- Job: collect 400 A from the bond wires of one ceramic circuit and lead it to a terminal foot.
- Bonded flat to an alumina plate, 51 x 59 x 0.38 mm, cooled from below. Datum: the plate's centre, x along the 51 mm side. At least 1 mm of the plate's rim stays bare.
- Collector foils begin at y ±13. Two signal foils, 36 x 3 mm, lie at y ±2 and reach from x -12 to 24. Keep 0.8 mm from all of them; gel covers the gaps.
- Wires land at y 8.5 to 10 and at y -10 to -8.5, between x -14 and 22, with 200 A from each side.
- The terminal's foot is soldered on at x -22 to -16.5, y 1 to 11.
- Needed: 120,000 a year.

Current arrives along both sides of the signal foils and leaves at one end, so the foil is a fork. It measures 48 x 24 mm, with a slot 9 mm wide that is open at the end away from the terminal. This keeps 1 mm to every neighbouring foil and leaves 1.5 mm of bare rim.

The root is 11 mm long and holds the whole foot. Each arm is 7.5 mm wide, which gives the wire feet 2 mm to the outer edge.

An arm carries up to 200 A in 7.5 × 0.3 = 2.25 mm², or 89 A/mm². That would be far too much for a free strip. Here the heat is only about 0.04 W/mm², and it crosses the alumina with a drop of less than 1 K.

The foil is blanked from 0.3 mm copper strip before bonding. Corners have a 0.5 mm radius.

The part in OpenSCAD (millimetres):

```openscad
// Emitter foil. A fork round the gate and sense foils.

$fn = 96;

CERAMIC_W = 51;
SUBSTRATE_X = 26;

// the foils are stamped before bonding, not etched after it
FOIL_T = 0.3;
RIM = 1.5;
FOIL_GAP = 1;
FOIL_R = 0.5;

EMITTER_L = 24;
GATE_W = 36;
GATE_L = 3;
FOIL_W = CERAMIC_W - 2 * RIM;
GATE_X = SUBSTRATE_X + (FOIL_W - GATE_W) / 2;

// rounds the outer and the inner corners
module fillet_corners(r) {
    offset(r = r) offset(r = -2 * r) offset(delta = r) children();
}

module outline() {
    difference() {
        square([FOIL_W, EMITTER_L], center = true);
        translate([GATE_X - SUBSTRATE_X, 0])
            square([GATE_W + 2 * FOIL_GAP, 2 * GATE_L + 3 * FOIL_GAP], center = true);
    }
}

linear_extrude(height = FOIL_T)
    fillet_corners(FOIL_R) outline();
```
